Each of a motor's twelve stator teeth needs a part that carries its coil and insulates it from the iron. The datum is the motor's axis at mid-core, with the tooth along x.

The tooth is 6 mm wide and 56 mm long. Iron bounds the coil at x = 20.2 and 32.4 mm; the part slides on from outside before the outer iron is fitted. Neighbours sit at 30° on both sides. A 0.2 mm film will cover each open side and fold in between part and iron.

The coil has 70 turns of wire 0.566 mm thick. Its ends go to two square pins, 0.8 mm wide and 5 mm long, at x = 20.1, y = ±2.6 mm. They enter a board whose near face lies 34 mm from mid-core. Keep outside a radius of 18.5 mm for the rotor.

The winding reaches about 120 °C on a 200 V supply. Yearly need: 360,000.

Heat, voltage and 360,000 pieces a year point to a moulding in flame-retardant PBT with 30% glass.

The tooth's hole is 6.3 x 56.8 mm at its middle and widens slightly to both ends for draft. The wall round it is 0.95 mm, thin because every tenth is taken from the copper. Cheeks of 1 mm inside and 0.8 mm outside leave 9.8 mm for the winding. The wire's 70 x 0.252 = 17.6 mm² then fill two thirds of the 26 mm² on each side.

The cheeks widen outward with the slot, from about 10.5 to 16 mm, and stay 0.3 mm off the iron at both ends for the film's folds.

A post at one end has two 0.96 mm holes, 2.1 mm deep, into which the pins' corners bite. A tongue on the post reaches 34 mm from mid-core, where the board rests on it. The mould's halves form the cheeks and the hole; slides form the winding's room and the pin holes.

The part in build123d (millimetres):

```python
"""Bobbin."""

from functools import cache
from math import radians, tan
from types import SimpleNamespace as Sizes
from build123d import *

SLOTS = 12
CORE_Z = 17.5
CORE_L = 56
CORE_MID = CORE_Z + CORE_L / 2
CORE_END = CORE_Z + CORE_L
TOOTH_W = 6
SHOE_X = 20.2
YOKE_X = 32.4
HALF_SLOT = tan(radians(180 / SLOTS))
BOBBIN_PLAY, BOBBIN_END_PLAY, BOBBIN_WALL, INNER_CHEEK_T, OUTER_CHEEK_T, CHEEK_OVER = 0.3, 0.4, 0.95, 1, 0.8, 0.5
COIL_GAP = 0.56
CHEEK_GAP = 0.36
BOBBIN_X0, BOBBIN_X1 = SHOE_X + BOBBIN_PLAY, YOKE_X - BOBBIN_PLAY
COIL_X0, COIL_X1 = BOBBIN_X0 + INNER_CHEEK_T, BOBBIN_X1 - OUTER_CHEEK_T
TUBE_W, TUBE_L = TOOTH_W + BOBBIN_PLAY + 2 * BOBBIN_WALL, CORE_L + 2 * BOBBIN_END_PLAY + 2 * BOBBIN_WALL
PIN_X = 20.1
PIN_Y = 2.6
PIN_DEPTH = 2.1
POST_TOP = CORE_L / 2 + 4.7
POST_H = 2.6
POST_W = 8
POST_X = 18.9
PIN_HOLE = 0.96
COIL_BOARD = Sizes(z=CORE_END + 6, t=1.2, inner=18.6, outer=29.2, pad_r=27.6, pad_xs=(-6.4, -1.8, 2.8), pin_hole=1.2, wire_hole=1.4)


def coil_build(x):
    """How thick the winding lies on the bobbin at x from the axis."""
    return x * HALF_SLOT - COIL_GAP - TUBE_W / 2


def cheek(x):
    """A bobbin's cheek at x from the axis."""
    build = coil_build(x)
    with BuildSketch(Plane.YZ.offset(x)) as sketch:
        RectangleRounded(2 * (x * HALF_SLOT - CHEEK_GAP), TUBE_L + 2 * (build + CHEEK_OVER), build + BOBBIN_WALL)
    return sketch.sketch


def bobbin_ends():
    """Both cheeks, the post that takes the pins, and the tongue that the coil board rests on."""
    with BuildPart() as ends:
        extrude(cheek(COIL_X0 - INNER_CHEEK_T / 2), amount=INNER_CHEEK_T / 2)
        extrude(cheek(COIL_X0 - INNER_CHEEK_T / 2), amount=-INNER_CHEEK_T / 2, taper=180 / SLOTS)
        extrude(cheek(COIL_X1), amount=OUTER_CHEEK_T)
        with Locations((POST_X, 0, POST_TOP)):
            Box(COIL_X0 - POST_X, POST_W, POST_H, align=(Align.MIN, Align.CENTER, Align.MAX))
            Box(COIL_X0 - POST_X, 1.6, COIL_BOARD.z - CORE_MID - POST_TOP, align=(Align.MIN, Align.CENTER, Align.MIN))
    return ends.part


@cache
def make_bobbin():
    """Origin on the motor's axis in the middle of the core; the tooth points along x."""
    middle = (BOBBIN_X0 + BOBBIN_X1) / 2
    with BuildPart() as part:
        add(bobbin_ends())
        with BuildSketch(Plane.YZ.offset(COIL_X0)):
            RectangleRounded(TUBE_W, TUBE_L, BOBBIN_WALL)
        extrude(amount=COIL_X1 - COIL_X0)
        with BuildSketch(Plane.YZ.offset(middle)):
            Rectangle(TUBE_W - 2 * BOBBIN_WALL, TUBE_L - 2 * BOBBIN_WALL)
        extrude(amount=BOBBIN_X1 - middle, taper=-0.6, both=True, mode=Mode.SUBTRACT)
        with Locations((PIN_X, PIN_Y, POST_TOP), (PIN_X, -PIN_Y, POST_TOP)):
            Hole(PIN_HOLE / 2, PIN_DEPTH)
    return part.part


result = make_bobbin()
```
